An operator in gloves turns this piece to bleed gas from a resist filter, and takes it right off for cleaning. Quantity: 3,000 a year.

The fixed vent body stands on the filter's head; heights count from the head's top. It has an M12 × 1 male thread from 11 to 17 mm, then a 9.3 mm nose carrying a 7 × 1.5 mm O-ring at 22 mm. Its tip is a 90° cone, 4.6 mm wide at 27.5 mm and 1.2 mm at 29.2 mm, with a gas hole just below. Shut, your piece must close on that cone. Open, it must lead the gas into a soft hose of 3 mm bore, pushed on from above.

A tube nut, 18.7 mm over its corners, stands 19 mm to one side. Stay above 9 mm. The liquid is photoresist with ketone and ester solvents, at 0.34 MPa.

PFA suits the solvents and can be moulded with its thread. One unscrewing core forms thread, bore and seat together, which keeps them in line.

From the mouth upward come the M12 × 1 thread, a lead-in from 10.6 mm that guides the O-ring, and a 9.5 mm bore. The 3 mm roof holds a 90° seat from 3.6 to 2.0 mm, and a 1.8 mm hole runs on through the top. The straight bore begins 3 mm below the O-ring, so at 1 mm pitch it stays sealed for three turns.

On top, a 4.4 mm bead over a 4.0 mm neck grips the 3 mm hose. Its 0.2 mm undercut is small enough to strip from the mould.

The outside is 17.5 mm for a gloved grip, and clears the nut's corners by 0.9 mm. Smooth and round, it would turn with the unscrewing core, and a wet glove would find little hold. So twelve round flutes, 2 mm wide and 0.5 mm deep, run from the mouth out through the rounded top. The mould's cavity holds the cap by them while the core unscrews, and they follow the outside's taper, so that the cap then draws out. Cut inward, they keep the 0.9 mm and leave 2.2 mm of wall round the thread.

The part in FreeCAD (millimetres):

```python
"""Vent cap, drawn from its mouth at z = 0, which lies 10 mm above the head's top when shut."""

import math

import FreeCAD as App
import Part
from FreeCAD import Vector

LEAD_IN = 0.4
SOCKET_D = 9.5
EDGE = 0.5
NECK_D = 12
ROOF_T = 3
VENT_CAP_Z, VENT_CAP_D, VENT_CAP_H, VENT_CAP_R = 10, 17.5, 21, 4.5
BEAD_D, BEAD_H, BEAD_R, BEAD_NECK_D, BEAD_NECK_H = 4.4, 2.6, 1.2, 4, 1.2  # takes a soft bleed hose of 3 mm bore
NOSE_Z = 17
BLEED_D = 1.8
SEAT_D = 3.6
CAP_MOUTH_D = 10.6
CAP_MOUTH_L = 1.5
FLUTES, FLUTE_R, FLUTE_DEPTH = 12, 1.35, 0.5  # 2 mm wide; they hold the cap while its core unscrews, and give a glove its grip
VENT_TAPPED = NOSE_Z + EDGE - VENT_CAP_Z
VENT_SEAT_Z = VENT_CAP_Z + VENT_CAP_H - ROOF_T
BEAD_TOP = VENT_CAP_H + BEAD_NECK_H + BEAD_H


def half_section(*corners):
    """The section of a round piece, from (diameter, z) or (diameter, z, corner radius)."""
    points = [Vector(c[0] / 2, 0, c[1]) for c in corners]
    edges = []
    start = points[0]
    for i in range(1, len(corners)):
        p = points[i]
        if len(corners[i]) == 3:
            radius = corners[i][2]
            u = (points[i - 1] - p).normalize()
            v = (points[(i + 1) % len(points)] - p).normalize()
            half = u.getAngle(v) / 2
            setback = radius / math.tan(half)
            middle = p + (u + v).normalize() * (radius / math.sin(half) - radius)
            edges.append(Part.LineSegment(start, p + u * setback).toShape())
            edges.append(Part.Arc(p + u * setback, middle, p + v * setback).toShape())
            start = p + v * setback
        else:
            edges.append(Part.LineSegment(start, p).toShape())
            start = p
    edges.append(Part.LineSegment(start, points[0]).toShape())
    return Part.Face(Part.Wire(edges))


def cone_z(d):
    """The height at which the vent's cone has this diameter."""
    return VENT_SEAT_Z + (SEAT_D - d) / 2


ceiling, neck, throat = VENT_CAP_H - ROOF_T, VENT_CAP_H + BEAD_NECK_H, BLEED_D + 0.2
cap = half_section((0, 0), (VENT_CAP_D, 0), (VENT_CAP_D - 0.4, VENT_CAP_H, VENT_CAP_R), (BEAD_NECK_D, VENT_CAP_H),
                   (BEAD_NECK_D, neck - LEAD_IN), (BEAD_D, neck), (BEAD_D, BEAD_TOP, BEAD_R),
                   (0, BEAD_TOP)).revolve(Vector(0, 0, 0), Vector(0, 0, 1), 360)
# Flutes, open at both ends; they widen upward with the outside's taper, so that the cap leaves its mould
for k in range(FLUTES):
    flute = Part.makeCone(FLUTE_R, FLUTE_R + 0.2, VENT_CAP_H, Vector(VENT_CAP_D / 2 - FLUTE_DEPTH + FLUTE_R, 0, 0))
    flute.rotate(Vector(0, 0, 0), Vector(0, 0, 1), 360 * (k + 0.5) / FLUTES)
    cap = cap.cut(flute)
# Thread, lead-in and bore for the O-ring, seat and bleed hole
bore = half_section((0, 0), (NECK_D + 2 * LEAD_IN, 0), (NECK_D, LEAD_IN), (NECK_D, VENT_TAPPED), (CAP_MOUTH_D, VENT_TAPPED),
                    (SOCKET_D + 0.04, VENT_TAPPED + CAP_MOUTH_L), (SOCKET_D - 0.12, ceiling), (SEAT_D, ceiling),
                    (throat, cone_z(throat) - VENT_CAP_Z), (BLEED_D, BEAD_TOP),
                    (0, BEAD_TOP)).revolve(Vector(0, 0, 0), Vector(0, 0, 1), 360)

result = cap.cut(bore)
Part.show(result)
```
